Lid for a robot's controller box. Datum: board centre, board top. The tray's rim is 78 x 52 mm, level with the board top.

- Screws 2.2 x 9.5 at (±32.5, ±19.5), through the 1.6 mm board into tray posts.
- Headers 6 mm high, plugged from above. Long side in y: 10 x 4.9 at (±32.5, 8), (±32.5, -6), (25.5, -7.6); 9.9 x 4.5 at (25.5, 4.3). Long side in x: 11.9 x 4.5 at (±21, 19.6), (±7, 19.6), (±21, 13.3).
- Battery plug 7.9 x 10.5 at (-23.8, -18.3); switch 13 x 6.6 at (4, -19); USB 7.8 x 4 at (21, -18.5); jack 9 x 9 at (-12.8, -17.3).
- Buttons, 2.8 mm round, 9 high: x -24.6, -15, 17.6; y 1.2, 7.
- Lamps at y 13.3, x -11, -7.5, -4, -0.5; microphone (9, 13); buzzer (16, -7).
- 3,000 a year.

Pupils plug and unplug here all day, so everything is reached from above with the lid on. The roof's underside lies 6 mm above the board, just on top of the headers, and their plugs drop through windows 0.25 mm larger all round than the headers. The two rows of sensor headers still keep a 1.3 mm bar between their windows. The 7 mm plugs seat 1.2 mm above the board and so end only 0.4 mm above the lid, too little for fingers: pupils must draw each one out by all its wires together, since a pull on one wire strains its crimp.

Walls and roof are 1.8 mm ABS. That puts the top at 7.8 mm, so the buttons stand 1.2 mm proud, enough for a finger. Lamps and microphone have 1.6 mm holes, and the buzzer has three.

Posts 7 mm across press the board onto the tray. With the screw heads on the roof, 9.5 mm screws would barely reach past the board. They sit in wells instead, 3.7 mm above it, and bite 4.2 mm into the tray's posts. All openings lie in the line of draw, so the mould is two plates without slides.

The part in CadQuery (millimetres):

```python
"""Controller lid. Z counts from the underside of the tray's floor; the board's top lies at TRAY_HIGH."""

import math
import cadquery as cq

TAPPING_HOLE = 2.4
TAPPING_SINK = 4.6
BUS_PLUG = (9, 3.9, 7)
CASE_SIZE = (78, 52)
CASE_WALL = 1.8
TRAY_HIGH = 6.6
LID_HIGH = 7.8
CONTROL_HOLES = [(x, y) for x in (-32.5, 32.5) for y in (-19.5, 19.5)]
BUS_SOCKETS = [(-32.5, 8, 90), (-32.5, -6, 90), (32.5, 8, 90), (32.5, -6, 90), (25.5, -7.6, 90)]
SENSOR_SOCKETS = [(-21, 19.6, 0), (-7, 19.6, 0), (7, 19.6, 0), (21, 19.6, 0), (-21, 13.3, 0), (21, 13.3, 0)]
REMOTE_SOCKET, BATTERY_SOCKET, POWER_SWITCH, USB_SOCKET, DC_JACK = (25.5, 4.3, 90), (-23.8, -16.6, 180), (4, -19, 0), (21, -18.5, 0), (-12.8, -17.3, 0)
BUTTONS = [(x, y, 0) for x in (-24.6, -15, 17.6) for y in (7, 1.2)]
LAMPS, MICROPHONE, BUZZER = [(x, 13.3) for x in (-11, -7.5, -4, -0.5)], (9, 13), (16, -7)
SOCKET_WALL = 0.5
SENSOR_PLUG = (10.9, 3.5, 7)
REMOTE_PLUG = (8.9, 3.5, 7)
BATTERY_PLUG = (7.9, 10.5, 13.1)
SWITCH_BODY = (13, 6.6, 6)
USB_BODY = (7.8, 4, 7.6)
JACK_BODY = (9, 9, 11)


def slope(degrees):
    return math.tan(math.radians(degrees))


def post(spots, z, d, length, draft):
    """A round feature down from each spot at height z, narrowing by its draft."""
    cone = cq.Solid.makeCone(d / 2, d / 2 - length * slope(draft), length, dir=cq.Vector(0, 0, -1))
    return cq.Workplane(origin=(0, 0, z)).pushPoints(spots).eachpoint(lambda loc: cone.moved(loc))


def hole(spots, d, depth):
    """Round tools up from the lid's rim."""
    return cq.Workplane(origin=(0, 0, TRAY_HIGH)).pushPoints(spots).circle(d / 2).extrude(depth)


def pad(size, length, draft, r):
    """A rounded block up from the lid's rim, narrowing by its draft."""
    outline = cq.Sketch().rect(*size).vertices().fillet(r)
    return cq.Workplane(origin=(0, 0, TRAY_HIGH)).placeSketch(outline).extrude(length, taper=draft)


LID_TOP, LID_SEAT = TRAY_HIGH + LID_HIGH, 10.3


def socket_size(plug):
    return plug[0] + 2 * SOCKET_WALL, plug[1] + 2 * SOCKET_WALL


inside, under = [v - 2 * CASE_WALL for v in CASE_SIZE], LID_TOP - CASE_WALL
windows = [(BUS_SOCKETS, socket_size(BUS_PLUG)), (SENSOR_SOCKETS, socket_size(SENSOR_PLUG)), ([REMOTE_SOCKET], socket_size(REMOTE_PLUG)),
           ([(BATTERY_SOCKET[0], BATTERY_SOCKET[1] - 1.35, 0)], (BATTERY_PLUG[0] + 0.5, BATTERY_PLUG[1] + 1)), ([POWER_SWITCH], SWITCH_BODY), ([USB_SOCKET], USB_BODY), ([DC_JACK], JACK_BODY)]

lid = (
    pad(CASE_SIZE, LID_HIGH, 1, 4)
    .faces(">Z").edges().fillet(1)
    .cut(pad(inside, under - TRAY_HIGH, 1, 4 - CASE_WALL))
    .union(post(CONTROL_HOLES, under, 7, under - TRAY_HIGH, 1))
    .cut(post(CONTROL_HOLES, LID_TOP, TAPPING_SINK, LID_TOP - LID_SEAT, 1))
    .cut(hole(CONTROL_HOLES, TAPPING_HOLE, LID_SEAT - TRAY_HIGH))
)
for spots, size in windows:
    for x, y, turn in spots:
        along, across = size[0] + 0.5, size[1] + 0.5
        if turn:
            along, across = across, along
        lid = lid.cut(cq.Workplane(origin=(x, y, TRAY_HIGH)).rect(along, across).extrude(LID_HIGH))
lid = lid.cut(hole([(x, y) for x, y, _ in BUTTONS], 3.4, LID_HIGH))
lid = lid.cut(hole(LAMPS + [MICROPHONE] + [(BUZZER[0] + x, BUZZER[1]) for x in (-3, 0, 3)], 1.6, LID_HIGH))

result = lid
```
